Design the rail for a pallet car that shuttles in and out of a filling machine. Two rails lie 1000 mm apart, each on a flat steel strip 80 wide and 5 thick. At three places the strip has ears, 150 mm across, that are anchored to the floor. The car has four wheels of 70 mm diameter, 28 wide, with a 90° V-groove whose root is 50 mm across. The rail must also steer the car; there are no other guides.

Measured from the machine's sill, wheel centres run between 120 and 1980 mm. A stop plate, 100 wide and 80 high, is welded across the outer end. The worst wheel load is 6.1 kN, rolling at 0.1 m/s. Powder falls on the rail all day. Quantity: 40 a year.

A 90° groove wants a 90° ridge, and equal angle laid with its corner up is exactly that. It guides the car sideways, and powder slides off its flanks.

I take 50 x 50 x 5 in S235, sawn to 2080 mm. That covers the wheels' run and leaves about 100 mm beyond the outermost wheel centre before the stop plate. Laid corner up, the angle is 71 mm across its toes, so both toes land on the 80 mm strip and can be welded there. The strip then ties them together, and the rail has no free span to bend over.

Each leg works as a short strut: 6.1 kN / √2 = 4.3 kN, which over 40 mm of length is 4,300 / (5 x 40) = 22 MPa. The ridge stands 39 mm above the strip. There are no holes; the anchors are in the strip's ears, clear of the angle.

The part in CadQuery (millimetres):

```python
"""Track. Drawn on end: the origin is on the ridge at the outer end, z runs along the rail toward the sill, and the legs lie along x and y.
TRACK_Y gives the rail's two ends from the sill, negative outward."""

import cadquery as cq

TRACK = (50, 50, 5)
TRACK_Y = (-2085, -5)


def make_track():
    width, height, wall = TRACK
    return (
        cq.Workplane("XY")
        .polyline([(0, 0), (width, 0), (width, wall), (wall, wall), (wall, height), (0, height)])
        .close()
        .extrude(TRACK_Y[1] - TRACK_Y[0])
    )


result = make_track()
```
